Hot R134a at up to 21 bar and about 80 °C has to get from a chiller's compressor, which rocks by about a millimetre on rubber mounts, to a condenser that is fixed to the frame. Both joints are brazed sockets that face the cabinet's right side in one plane: from the condenser's mouth (6.54 mm bore) as datum, the compressor's (6.5 mm bore, 12 mm deep) lies 190 mm further back and 141.5 mm lower. There is room for 27 mm outboard of the mouths, 16 mm above the datum, 260 mm behind it and 165 mm below it (230 mm from 170 mm back on), the compressor's shell stays 14 mm inboard of them, and 1,500 are needed a year. Within that room the suction line's foam stands 7 mm outboard of the mouths, 6 to 27 mm below the datum and from 110 mm back on, and the condenser's return bends stand 20 mm outboard below the datum.

A rocking compressor and a fixed condenser need a line that gives, so this one takes a detour. It runs back 40 mm past the compressor's socket, drops 60 mm below it, and comes forward and up again. That adds 200 mm to the shortest square route, and the extra length bends instead of loading the brazed joints. I estimate 26 MPa for each millimetre of rocking, still to be tested.

It is 6.35 mm copper tube with a 0.7 mm wall, which fits the mouths of both sockets with 0.1 mm or less all round and brazes readily. Each end goes 12 mm in.

All five bends are 90° at 12.5 mm radius, so one bending tool makes the line. Their outside thins to about 0.56 mm, where 21 bar gives 2.1 × 4.95 / (2 × 0.56) = 9 MPa.

The whole loop lies in a plane 14 mm outboard of the mouths. That keeps it about 25 mm clear of the compressor's shell, 4 mm from the suction line's foam and 10 mm from the cabinet's side.

CAD program (build123d, mm):

```python
"""Discharge line, placed as in the cabinet: x to the right from its middle, y to the rear from its front, z up from the ground.

The condenser's mouth, the brief's datum, lies at (84, 44.9, 271.5).
"""

from math import cos, radians, sin, sqrt
from build123d import *

DEPTH = 390
FOOT = 16
T, CHASSIS_T = 1.2, 1.5
BASE_Z = FOOT + T
FLOOR = BASE_Z + CHASSIS_T
TUBE_X = 70
ELBOW_SEAT = 12
PORT_X = (25.5, -29.5)
PORT_Y = 388
PORT_Z = 501
BORE = 9
TANK_Y = 270
TANK_R = 85
RIM_Z = 470
GASKET_GAP = 2
LID_Z = RIM_Z + GASKET_GAP
DRAIN_ANGLE = 303
OVERFLOW_ANGLE = 77
STUB_D = 9.53
PIPE_D, PIPE_Y, PIPE_R, RETURN_Z, OVERFLOW_END, PORT_TAIL = 12, 38, 24, 350, DEPTH + 30, 20
EVAPORATOR = dict(r=66, pitch=10, turns=8, low=327, bend=24, reach=42, start=285, end=245)
PUMP_POST = 107
LUG_T = 3
PUMP_Z = LID_Z - PUMP_POST - LUG_T
CHAMBER_H = 14
WALL = 2.5
SPIGOT_Z, SPIGOT_L, LINK_L = PUMP_Z + CHAMBER_H + WALL, 12, 30  # a short hose takes up the riser's welding tolerance
FIN_X = -84
FIN_Y = 12
FIN_Z = 24
SUCTION_D, EVAPORATOR_D, LARGE, SMALL, CAPILLARY_D, LINE_WALL, LAP = 9.53, 8, 7.94, 6.35, 2.2, 0.7, 12
TUBE_PITCH = 25
MOUTH_X = 84
LINE_X = 98
SLEEVE_T = 6
COIL = [(FIN_Y + 11.2 + k % 2 * TUBE_PITCH * cos(radians(30)), FIN_Z + 10 + k * TUBE_PITCH / 2) for k in range(20)]
DISCHARGE, SUCTION = (MOUTH_X, 235, 130), (80, 360, 190)
LIQUID_Z = COIL[0][1]
DRIER_Y = 52
DRIER_L = 88
CROSS_SEAT = 6
CROSS_Y = DRIER_Y + DRIER_L + CROSS_SEAT
CAPILLARY_Y, CAPILLARY_R, CAPILLARY_PITCH, CAPILLARY_TURNS = 186, 25, 2.7, 6  # 1.25 m of 1.0 bore pass about 3.5 g/s
CAPILLARY_X = LINE_X - CAPILLARY_TURNS * CAPILLARY_PITCH
VALVE_X = 58
INJECTION_D, INJECTION_BORE = 1.9, 0.7  # pulsed more as the bath warms, it cools the suction gas and parks spare charge in the accumulator
ACCUMULATOR = Vector(-81, 164, FLOOR + SLEEVE_T)
ACCUMULATOR_H = 145
ACCUMULATOR_PORTS = [(-4, 11.5), (-4, -11.5), (12, 0)]  # in, out, injection
X, Y, Z = Vector(1, 0, 0), Vector(0, 1, 0), Vector(0, 0, 1)
CUT = Mode.SUBTRACT


def polar(r, angle, z=0):
    return Vector(r * cos(radians(angle)), r * sin(radians(angle)), z)


def tube(path, d, wall=0):
    with BuildPart() as part:
        with BuildSketch(Plane(path @ 0, z_dir=path % 0)):
            Circle(d / 2)
            if wall:
                Circle(d / 2 - wall, mode=CUT)
        sweep(path=path)
    return part.part


def bent(corners, radius):
    with BuildLine(mode=Mode.PRIVATE) as path:
        FilletPolyline(corners, radius=radius)
    return path.wire()


def arcs(curve, pairs, first, last):
    """Follows a helix or spline with pairs of tangent arcs, entering along first and leaving along last."""
    marks = [k / pairs for k in (0.15, *range(1, pairs), pairs - 0.15)]
    stations = [(curve @ 0, first), *[(curve @ u, curve % u) for u in marks], (curve @ 1, last)]
    for (a, s), (b, t) in zip(stations, stations[1:]):
        along, turn = (b - a).dot(s + t), 2 - 2 * s.dot(t)
        arm = (sqrt(along**2 + turn * (b - a).length**2) - along) / turn
        middle = (a + b + (s - t) * arm) / 2
        TangentArc(a, middle, tangent=s)
        TangentArc(middle, b, tangent=b - t * arm - middle)


def evaporator_path(r, pitch, turns, low, bend, reach, start, end):
    """Up through the tank's floor, round the helix to the top, and down again outside it."""
    high = low + turns * pitch
    with BuildLine(mode=Mode.PRIVATE) as path:
        FilletPolyline((r, -reach, end), (r, -reach, low), (r, 0, low), radius=bend)
        arcs(Pos(Z=low) * Edge.make_helix(pitch, high - low, r), 2 * turns, Y, Y)
        FilletPolyline((r, 0, high), (r, reach, high), (r, reach, end), radius=bend)
    return path.wire().rotate(Axis.Z, start)


def legs(path):
    return [Vector((path @ end).X, (path @ end).Y) for end in (0, 1)]


def u_path(leg):
    with BuildLine(mode=Mode.PRIVATE) as path:
        Line((leg, 0), (0, 0))
        TangentArc((0, 0), (0, TUBE_PITCH), tangent=-X)
        Line((0, TUBE_PITCH), (leg, TUBE_PITCH))
    return path.wire()


def capillary_path():
    end, up = EVAPORATOR["end"], Vector(CAPILLARY_X, CAPILLARY_Y + CAPILLARY_R + 4)
    with BuildLine(mode=Mode.PRIVATE) as path:
        Line((LINE_X, CROSS_Y + CROSS_SEAT - 2, LIQUID_Z), (LINE_X, CAPILLARY_Y, LIQUID_Z))
        helix = Edge.make_helix(CAPILLARY_PITCH, LINE_X - CAPILLARY_X, CAPILLARY_R, lefthand=True)
        arcs(Plane((LINE_X, CAPILLARY_Y, LIQUID_Z + CAPILLARY_R), -Z, -X) * helix, 2 * CAPILLARY_TURNS, Y, Y)
        FilletPolyline((CAPILLARY_X, CAPILLARY_Y, LIQUID_Z), up + Z * LIQUID_Z, up + Z * (end - 22), COIL_IN + Z * (end - 22), COIL_IN + Z * (end + 15), radius=8)
    return path.wire()


def hoop(a, b, top, *between):
    """Up from a, across at the height top, and down to b."""
    return [a, *[Vector(*tuple(p)[:2], top) for p in (a, *between, b)], b]


def pipe_path(z, short=PORT_TAIL + 2):
    return bent([(0, 0, z), (0, 0, PORT_Z), (0, PORT_Y - short - TANK_Y - PIPE_Y, PORT_Z)], PIPE_R)


COIL_LEGS = legs(evaporator_path(**EVAPORATOR))
COIL_OUT, COIL_IN = [leg + Y * TANK_Y for leg in COIL_LEGS]
HAIRPIN_X, RETURN_X = FIN_X - 5, MOUTH_X + 4
VAPOUR_IN, VAPOUR_OUT, INJECTION = [ACCUMULATOR + (*port, ACCUMULATOR_H) for port in ACCUMULATOR_PORTS]
VAPOUR_Z, SUCTION_LOOP = 218, (255, (SUCTION[0], VAPOUR_OUT.Y))
DISCHARGE_LOOP = [COIL[-1], (275, COIL[-1][1]), (275, 70), (DISCHARGE[1], 70), DISCHARGE[1:]]  # both loops give as the compressor rocks
DRAIN_BEND = polar(TUBE_X / cos(radians(DRAIN_ANGLE)), DRAIN_ANGLE)
OVERFLOW_BEND = polar(PORT_X[0] / cos(radians(OVERFLOW_ANGLE)), OVERFLOW_ANGLE)
TUBES = {
    "hairpin": (u_path(MOUTH_X - HAIRPIN_X), LARGE, LINE_WALL),
    "return_bend": (u_path(RETURN_X - MOUTH_X + LAP), SMALL, LINE_WALL),
    "discharge_line": (bent([(MOUTH_X - LAP, *COIL[-1]), *[(LINE_X, *p) for p in DISCHARGE_LOOP], (MOUTH_X - LAP, *DISCHARGE[1:])], TUBE_PITCH / 2), SMALL, LINE_WALL),
    "liquid_line": (bent([(MOUTH_X - LAP, *COIL[0]), (LINE_X, *COIL[0]), (LINE_X, DRIER_Y + LAP, LIQUID_Z)], TUBE_PITCH / 2), SMALL, LINE_WALL),
    "capillary": (capillary_path(), CAPILLARY_D, 0.6),
    "injection_tube": (bent([(VALVE_X - 16, CROSS_Y, LIQUID_Z), *hoop((ACCUMULATOR.X + 22, CROSS_Y, LIQUID_Z), INJECTION - Z * 5, INJECTION.Z + 25)], 8),
                       INJECTION_D, (INJECTION_D - INJECTION_BORE) / 2),
    "evaporator": (evaporator_path(**EVAPORATOR), EVAPORATOR_D, 1),
    "vapour_line": (bent(hoop(COIL_OUT + Z * (EVAPORATOR["end"] + LAP), VAPOUR_IN, VAPOUR_Z), PIPE_R), SUCTION_D, LINE_WALL),
    "suction_line": (bent(hoop(VAPOUR_OUT, Vector(SUCTION) - Z * LAP, *SUCTION_LOOP), PIPE_R), SUCTION_D, LINE_WALL),
    "riser": (pipe_path(SPIGOT_Z + LINK_L - SPIGOT_L), PIPE_D, (PIPE_D - BORE) / 2),
    "return_pipe": (pipe_path(RETURN_Z), PIPE_D, (PIPE_D - BORE) / 2),
    "overflow_tube": (bent([polar(TANK_R - 3, OVERFLOW_ANGLE), OVERFLOW_BEND, (PORT_X[0], OVERFLOW_END - TANK_Y)], 40), STUB_D, 0.9),
    "drain_pipe": (bent([polar(TANK_R - 3, DRAIN_ANGLE), DRAIN_BEND, (TUBE_X, ELBOW_SEAT + 1 - TANK_Y)], 40), STUB_D, 0.9),
}

result = tube(*TUBES['discharge_line'])
```
